Six thin ropes, each lifting one small spring-loaded claw, are to be wound up together on one end of a motor shaft. The ropes are 0.5 mm braided line and must each move about 8 mm when the shaft turns 105 degrees. They arrive side by side, 2 mm apart, the first 1.8 mm from the gearbox's face. They mustn't cross or slip.

The shaft is 3 mm with a flat 1 mm from its centre, and stands out 10 mm from the gearbox. Its axis runs 6 mm above a fixed shelf. The motor's 0.05 N m is shared by twelve ropes, six at each end of the shaft, so each pulls with only about 1 N. If one claw catches, though, its rope alone can take the motor's whole stall torque, 0.2 N m. A hundred a year, in dry indoor use.

Eight millimetres in 105 degrees calls for a radius of about 4.4 mm at the rope's centre. A core 8 mm across with 0.5 mm rope gives 4.25 mm, and so 7.8 mm of travel.

Each rope gets its own channel, 1.1 mm wide, at 2 mm pitch, so neighbours can't cross. The flanges between them are 10.6 mm across, which clears the shelf by 0.7 mm. To keep the ropes from slipping, a 1 mm hole crosses the core in every channel, off to one side of the bore, and the rope is knotted through it.

Sintered PA12 is strong enough, and it makes the channels and cross holes without further work. The bore has a flat to match the shaft and 0.2 mm of play for adhesive. The drum is 13 mm long, so its outermost channel overhangs the shaft's end by 1.8 mm, which a pull of 1 N allows. The rope of a caught claw can pull with 0.2 N m / 4.25 mm = 47 N. That bends the core with 85 N mm, which is under 3 MPa even across a cross hole, and sintered PA12 bears over 40 MPa. The sum doesn't cover the knot in its 1 mm hole, so hang 5 kg from one knotted rope before the drums are glued on.

The model, in build123d:

```python
"""Rope drum. One channel for each of six ropes.

z = 0 is the end by the gearbox, 0.3 mm off its face. drum_y and rope_ys count from the gearbox's middle, 5 mm behind that face.
"""

from build123d import *

n20_shaft_d = 3
n20_flat = 1
bond = 0.2
claws_a_bank = 6
drum_core_d, drum_flange_d, drum_y, drum_length = 8, 10.6, 5.3, 13
rope_ys = [6.8 + 2 * k for k in range(claws_a_bank)]
LOW = (Align.CENTER, Align.CENTER, Align.MIN)


def d_section(d, flat):
    """A round with one flat on +x."""
    with BuildSketch(mode=Mode.PRIVATE) as section:
        Circle(d / 2)
        with Locations((flat + d / 2, 0)):
            Rectangle(d, d, mode=Mode.SUBTRACT)
    return section.sketch


def lead_in(place, d, edge=0.3):
    """Chamfers the mouth of a bore that runs along the place's z axis, in the piece that is being built."""
    add(place * Solid.make_cone(d / 2 + edge, d / 2 - 0.7, edge + 0.7), mode=Mode.SUBTRACT)


def d_bore(d, flat, z0, z1):
    """Cuts a bore with a flat and a lead-in at z0 in the piece that is being built."""
    extrude(Plane.XY.offset(z0) * d_section(d, flat), amount=z1 - z0, mode=Mode.SUBTRACT)
    lead_in(Pos(0, 0, z0), d)


with BuildPart() as drum:
    Cylinder(drum_flange_d / 2, drum_length, align=LOW)
    chamfer(drum.edges().filter_by(GeomType.CIRCLE), 0.3)
    with Locations(*[(0, 0, y - drum_y) for y in rope_ys]):
        Cylinder(drum_flange_d / 2, 1.1, mode=Mode.SUBTRACT)
        Cylinder(drum_core_d / 2, 1.1)
    with Locations(*[Pos(-3, 0, y - drum_y) * Rot(90, 0, 0) for y in rope_ys]):  # each rope is knotted through a cross hole
        Cylinder(0.5, drum_flange_d, mode=Mode.SUBTRACT)
    d_bore(n20_shaft_d + bond, n20_flat + bond / 2, 0, drum_length)

result = drum.part
```
